- A wall inside a robot's arm between a dry motor room (behind) and a greased gear room (ahead). It also carries two drive shafts. Datum: its rear face and the arm's axis.
- It sits in 118 mm bores of two housings: the rear one up to 4 mm ahead of the datum, the front one from 4 to 22 mm. Beyond that the front one narrows to 117 mm.
- Rear housing: four M5 threads at (±16, ±49).
- A 56 mm motor on the rear face: 40 mm pilot, four M5 screws on a 63 mm circle. Its coupling passes through the middle.
- Two 12 mm shafts at (±41.1, 8.7), in bought 12 × 24 × 6 bearings and 12 × 22 × 5 lip seals.
- Worst pinion load: 270 N across a shaft, 69 mm ahead of the datum.
- The shafts' pinions turn 46 mm ahead of the datum, a larger gear on the arm's axis 47 mm ahead.
- 1,500 a year.

The pinions overhang, so each shaft's bearings should stand far apart and close to the load. Two bearings side by side in a 20 mm plate would have centres at most 7 mm apart, and the front one would carry 270 × 59 / 7 = 2.3 kN. So the rim is 20 mm thick, but a band 56 mm wide across the middle rises to 44 mm. The bearings' centres are then 28 mm apart, and the front one carries 270 × 59 / 28 = 570 N.

Each pair shares one 24 mm bore, cut from the front in one go for alignment, with a circlip groove at its mouth. A 22 mm spacer between the outer rings holds the rear bearing on its shoulder. Both bores are made in one set-up. The seals press in from the rear.

The 118 mm rim fits both housings and so lines them up. It is turned to 118 g6, and the housings' designers are asked for H7 bores. The housings can then shift at most 0.069 mm against each other, and the pinions 0.035 mm against their gears; a rim of 117.9 mm would allow 0.135 and 0.068 mm. As the rim centres the housings, a round dowel between them could jam. The rear housing's designer is asked to make that 6 mm dowel a diamond pin, relieved toward the arm's axis. An O-ring groove round the rim seals the front housing; another in the rear face seals the motor. The four rim screws pass through the wall, so they are set in thread locker that also seals under their heads.

It is turned from 6061, then the steps are milled away.

The part in CadQuery (millimetres):

```python
"""Gear plate."""

import math
import cadquery as cq

PITCH = {5: 0.8}
CLEAR = {5: 5.5}
BEARING_6901 = (12, 24, 6)  # sealed, 2RS
DRIVE_LIP_OUTER, DRIVE_LIP_WIDTH = 22, 5
ROLL_MOTOR_PILOT, ROLL_MOTOR_PCD = 40, 63
WRIST_MODULE, WRIST_WHEEL_TEETH, WRIST_PINION_TEETH = 1, 56, 28


def polar(r, angle):
    return r * math.cos(math.radians(angle)), r * math.sin(math.radians(angle))


def spun(profile):
    """A solid of revolution about Z, by the points (r, z) of its half section."""
    return cq.Workplane("XZ").polyline(profile).close().revolve(360, (0, 0, 0), (0, 1, 0))


LEAD_IN = 0.6
CORD, GLAND_W, GLAND_DEPTH = 3, 4, 2.3  # squeezed 23%, filled 77%

SHAFT_ANGLES = dict(A4=12, A5=168)
SHAFTS = {axis: polar(WRIST_MODULE * (WRIST_WHEEL_TEETH + WRIST_PINION_TEETH) / 2, a) for axis, a in SHAFT_ANGLES.items()}
GEAR_PLATE_D = 118
GEAR_PLATE_T = 20
GEAR_PLATE_SCREWS = [(x, y) for x in (-16, 16) for y in (-49, 49)]

SHAFT_BEARINGS, GEAR_PLATE_TOP = (DRIVE_LIP_WIDTH + 2, 35), 44
SHAFT_CLIP_Z = SHAFT_BEARINGS[1] + BEARING_6901[2]
RIM_PLAY = 0.023  # the rim is turned to 118 g6, 0.012 to 0.034 under size, and drawn at the middle
rim_r, bore_r = (GEAR_PLATE_D - RIM_PLAY) / 2, ROLL_MOTOR_PILOT / 2
GEAR_PLATE = [
    (rim_r - LEAD_IN, 0),
    (rim_r, LEAD_IN),
    (rim_r, GEAR_PLATE_T - LEAD_IN),
    (58, GEAR_PLATE_T + 1),
    (58, GEAR_PLATE_TOP - LEAD_IN),
    (58 - LEAD_IN, GEAR_PLATE_TOP),
    (bore_r + LEAD_IN, GEAR_PLATE_TOP),
    (bore_r, GEAR_PLATE_TOP - LEAD_IN),
    (bore_r, LEAD_IN),
    (bore_r + LEAD_IN, 0),
]
PLATE_GROOVE = (115, 12, 14.8)  # the rim's 2 mm cord is squeezed 25%
A6_MOTOR_GLAND_R = (46 + CORD) / 2

groove_d, groove_z0, groove_z1 = PLATE_GROOVE
plate_groove = (
    cq.Workplane("XY", origin=(0, 0, groove_z0))
    .circle(GEAR_PLATE_D / 2)
    .circle(groove_d / 2)
    .extrude(groove_z1 - groove_z0)
)

# steps on both sides of the top
steps = (
    cq.Workplane("XY", origin=(0, 0, GEAR_PLATE_T))
    .pushPoints([(0, 49), (0, -49)])
    .rect(128, 42)
    .extrude(GEAR_PLATE_TOP - GEAR_PLATE_T)
)

# shaft bore: seal seat, shaft way, bearing seat and circlip groove
seal_r, way_r, seat_r, clip_r = DRIVE_LIP_OUTER / 2, 20 / 2, BEARING_6901[1] / 2, 25.2 / 2
shaft_bore = spun([
    (0, 0),
    (seal_r + LEAD_IN, 0),
    (seal_r, LEAD_IN),
    (seal_r, DRIVE_LIP_WIDTH),
    (way_r, DRIVE_LIP_WIDTH),
    (way_r, SHAFT_BEARINGS[0]),
    (seat_r, SHAFT_BEARINGS[0]),
    (seat_r, SHAFT_CLIP_Z),
    (clip_r, SHAFT_CLIP_Z),
    (clip_r, SHAFT_CLIP_Z + 1.3),
    (seat_r, SHAFT_CLIP_Z + 1.3),
    (seat_r, GEAR_PLATE_TOP - LEAD_IN),
    (seat_r + LEAD_IN, GEAR_PLATE_TOP),
    (0, GEAR_PLATE_TOP),
])

plate_screws = (
    cq.Workplane("XY")
    .pushPoints(GEAR_PLATE_SCREWS)
    .circle(CLEAR[5] / 2)
    .extrude(GEAR_PLATE_TOP)
)

# M5 motor screws, tapped 13 deep from below
core = (5 - PITCH[5]) / 2
deep = 13 + 2.5 * PITCH[5]
motor_screw = spun([
    (0, 0),
    (5 / 2, 0),
    (5 / 2, 13),
    (core, 13),
    (core, deep),
    (0, deep + core * math.tan(math.radians(20))),
])

# O-ring groove round the motor's pilot
motor_gland = (
    cq.Workplane("XY")
    .circle(A6_MOTOR_GLAND_R + GLAND_W / 2)
    .circle(A6_MOTOR_GLAND_R - GLAND_W / 2)
    .extrude(GLAND_DEPTH)
)

part = spun(GEAR_PLATE).cut(plate_groove).cut(steps).cut(plate_screws).cut(motor_gland)
for x, y in SHAFTS.values():
    part = part.cut(shaft_bore.translate((x, y, 0)))
for k in range(4):
    x, y = polar(ROLL_MOTOR_PCD / 2, 45 + 90 * k)
    part = part.cut(motor_screw.translate((x, y, 0)))

result = part
```
